- Lid over the shoulder hub of a welding robot's upper arm. Behind it are the screws that hold the arm to its reducer. 40 a year.
- Datum: the hub's axis. The hub ends in a flat machined ring, 208 inside and about 237 outside, with four M5 threads, 9 deep, evenly spaced on a 222 circle.
- The nearest screw heads lie 31 below that ring.
- The lid turns with the arm. The hub's axis is the shoulder's own, so the lid's weight puts no torque on the shoulder motor; the lift that carries the whole arm bears it.
- Weld spatter and grinding dust outside. No oil or pressure inside.
- Fitters take it off to check the screws, and may lean on it.

A flat disc is enough, as nothing inside reaches the ring and there is no pressure to seal. It is 236 across, so its edge stays just within the hub's and doesn't catch hoses or sleeves.

The shoulder motor doesn't feel its weight, but the lift carries it and a fitter holds it up while driving the screws, so I use aluminium. At 3 mm it weighs π/4 × 236² × 3 × 2.68 × 10⁻⁶ = 0.35 kg, a third of the same disc in steel. A 200 N push in the middle of the 208 opening bends it about 0.6 mm, far from the screws behind.

5052-H32 sheet cuts cleanly by laser and takes paint. The contour and four 5.5 mm holes on the 222 circle are made in one setting, with no bending or threads. M5 × 10 button screws pass the 3 mm and use 7 of the 9 mm of thread. The holes leave 4.2 mm to the rim, which the narrow ring dictates.

CAD program (OpenSCAD, mm):

```openscad
// Shoulder cover.

$fn = 256;

CLEAR_5 = 5.5;  // ISO 273
GUIDE_T = 3;
r = 124;        // outer and inner radius
inner = 104;

eps = 0.01;

module ring(pcd, count) {
    for (k = [0 : count - 1])
        rotate([0, 0, 180 / count + 360 * k / count])
            translate([pcd / 2, 0, 0])
                children();
}

difference() {
    cylinder(d = 2 * r - 12, h = GUIDE_T);
    ring(inner + r - 6, 4)
        translate([0, 0, -eps])
            cylinder(d = CLEAR_5, h = GUIDE_T + 2 * eps);
}
```
